- A one-way clutch in a salad spinner: it drives a gear while the cord is pulled and lets it coast while the cord returns.
- Datum: common axis; height 0 is the floor of the recess in the gear.
- Gear: recess 6 mm deep, with 24 ratchet teeth inside, from 22.0 mm radius at the crests to 23.2 mm at the roots. Their steep faces lean over by about 12°. A central boss of 8.1 mm radius fills the recess's height.
- Drum above: underside at +11, with a hexagon 16.4 mm across flats that reaches down to +6.
- Torque: 1.04 N·m one way; as little drag as possible the other way.
- Every return clicks past dozens of teeth. Damp, no grease.
- One in each of 100,000 spinners a year.

Drive and overrun ask for opposite things: a stiff push one way and a soft flick the other. Each of the four pawls is therefore a 2.2 mm strut in line with a leaf 0.9 mm thick and 5 mm long.

Driving, the pawls push along their length, 15.8 mm from the axis: 1,040 / 15.8 / 4 = 16.5 N each, or 3 MPa in the leaf. With a free tip the leaf would fold sideways at about 11 N. So the tips are slanted to match the leaning tooth faces, which draw them in and hold them.

Overrunning, a tip moves about 1.2 mm. The leaf strains 0.6%, and each click takes some 0.7 N.

Twenty-four teeth divide by four, so all pawls engage together. The hub is 10.7 mm high, with a hexagon socket that clears both the gear's boss and the drum's hexagon.

Acetal is springy and slides dry. All four pawls and the hub come out of one mould as one piece.

The model, in FreeCAD:

```python
"""Clutch spider. Each pawl is a stiff strut in line with a short leaf: it bears about 300 N before it buckles, and clicks at 0.7 N."""

import FreeCAD as App
import Part
from FreeCAD import Vector
from math import cos, radians, sin, sqrt, tan

WALL = 2
RIB_DRAFT = 0.6
GEAR_Z = 113
DRUM_Z = 126
DRUM_HEX = 16.4
RATCHET_R = 23.2
RATCHET_HOOK = 0.3
PAWLS, PAWL_AT, PAWL_T, PAWL_TIP, PAWL_H, PAWL_LIFT, PAWL_ROOT = 4, 15.8, 2.2, 1.6, 6, 0.4, 5.5
LEAF_T, LEAF_L, SPOKE_T, SPIDER_R = 0.9, 5, 3.8, 11.3
PAWL_REACH = sqrt(RATCHET_R ** 2 - (PAWL_AT + PAWL_TIP / 2) ** 2)


def outline(*corners):
    points = [Vector(x, y, PAWL_LIFT) for x, y, *_ in corners]
    wire = Part.makePolygon(points + points[:1])
    body = Part.Face(wire).extrude(Vector(0, 0, PAWL_H))
    for x, y, *blend in corners:
        if blend:
            corner = Vector(x, y, PAWL_LIFT + PAWL_H / 2)
            edge = min(body.Edges, key=lambda e: e.CenterOfMass.distanceToPoint(corner))
            body = body.makeFillet(blend[0], [edge])
    return body


def hexagon_wire(across_flats, z):
    r = across_flats / 2 / cos(radians(30))
    return Part.makePolygon([Vector(r * cos(radians(a)), r * sin(radians(a)), z) for a in (0, 60, 120, 180, 240, 300, 0)])


back, knee, tip = PAWL_ROOT + SPOKE_T, PAWL_ROOT - LEAF_L, 0.4 - PAWL_REACH
steps = [(LEAF_T, knee), (PAWL_T, knee - 1.5), (PAWL_T, tip + 2.5)]
inner, outer = ([(PAWL_AT + side * t / 2, y) for t, y in steps] for side in (-1, 1))
pawl = outline((SPIDER_R / 2, back), (SPIDER_R - 1, PAWL_ROOT - 3), (SPIDER_R, PAWL_ROOT, 2), (inner[0][0], PAWL_ROOT, 0.6), *inner,
               (PAWL_AT - PAWL_TIP / 2, tip + RATCHET_HOOK), (PAWL_AT + PAWL_TIP / 2, tip), *outer[::-1], (outer[0][0], back, 1.5))

height = DRUM_Z - GEAR_Z - WALL - 0.3
spider = Part.makeCone(SPIDER_R, SPIDER_R - 0.15, height)
for i in range(PAWLS):
    spider = spider.fuse(pawl.rotated(Vector(0, 0, 0), Vector(0, 0, 1), i * 360 / PAWLS))

# the hexagon narrows downwards from the top face
top = DRUM_HEX + 0.3
bottom = top - 2 * height * tan(radians(RIB_DRAFT))
hexagon = Part.makeLoft([hexagon_wire(bottom, 0), hexagon_wire(top, height)], True, True)
spider = spider.cut(hexagon).removeSplitter()

result = spider
Part.show(result)
```
